A tube laser's fixed front chuck stands on two crosspieces in the bed, and this is that crosspiece. Datum: the bed's centre line and the top of its beams.

- The bed is a welded steel frame; its two beams are box tubes with inner faces 692 mm apart and corners of 24 mm outside radius.
- The chuck's foot rests on 0.5 mm shims at its screws, level with the beam tops. It has holes for M12 screws at ±240 mm over the front crosspiece and ±105 mm over the rear one, and a 10 mm dowel hole at +45 mm over each. Screws and dowels reach 25 mm below the datum.
- Chuck and tube together weigh 400 kg and overhang forward: 6 kN down on the front crosspiece, 2 kN of lift on the rear.
- The seat must end up parallel to the guide rails after the frame is welded and stress relieved.
- 120 a year; one design for both places is preferred.

The seat has to be true after welding, so I want solid metal that can be ground in place, not a box tube with a thin wall. An 80 mm wide flat bar of S235 is sawn to 692 mm and welded between the beams. Their rounded corners leave only the lower 15.5 mm of each end against flat wall, so the groove above is filled with weld too. After stress relief it is ground in the same set-up as the rail seats, then tapped and reamed. It ends up 39.5 mm thick.

Four M12 threads go through it, at ±105 and ±240 mm. Each place uses only two, but one piece then fits both. The dowel hole at +45 mm is 0.03 mm under 10 mm, so the pin is held by a press fit.

The thickness takes the full 25 mm of screw and dowel with metal to spare. In the front place 3 kN acts at each screw, 106 mm from the beam: 318 N m over the 68 mm of width left beside the thread, a section modulus of 17,700 mm³, or 18 MPa. Any steady sag is shimmed out when the chuck is lined up.

The part in CadQuery (millimetres):

```python
"""Chuck bearer."""

import cadquery as cq

BEAM, BEAM_Y = (150, 250, 12), 421
BED_IN = BEAM_Y - BEAM[0] / 2
BEARER = (80, 39.5)
BEARER_Y = (105, 240)
PIN_GRIP = 0.03
FOOT_PIN, FOOT_PIN_Y = (10, 50), 45


def make_chuck_bearer():
    return (
        cq.Workplane("XY")
        .rect(BEARER[0], 2 * BED_IN)
        .extrude(-BEARER[1])
        .pushPoints([(0, y) for half in BEARER_Y for y in (-half, half)])
        .circle(12 / 2)
        .cutThruAll()
        .pushPoints([(0, FOOT_PIN_Y)])
        .circle((FOOT_PIN[0] - PIN_GRIP) / 2)
        .cutThruAll()
    )


result = make_chuck_bearer()
```
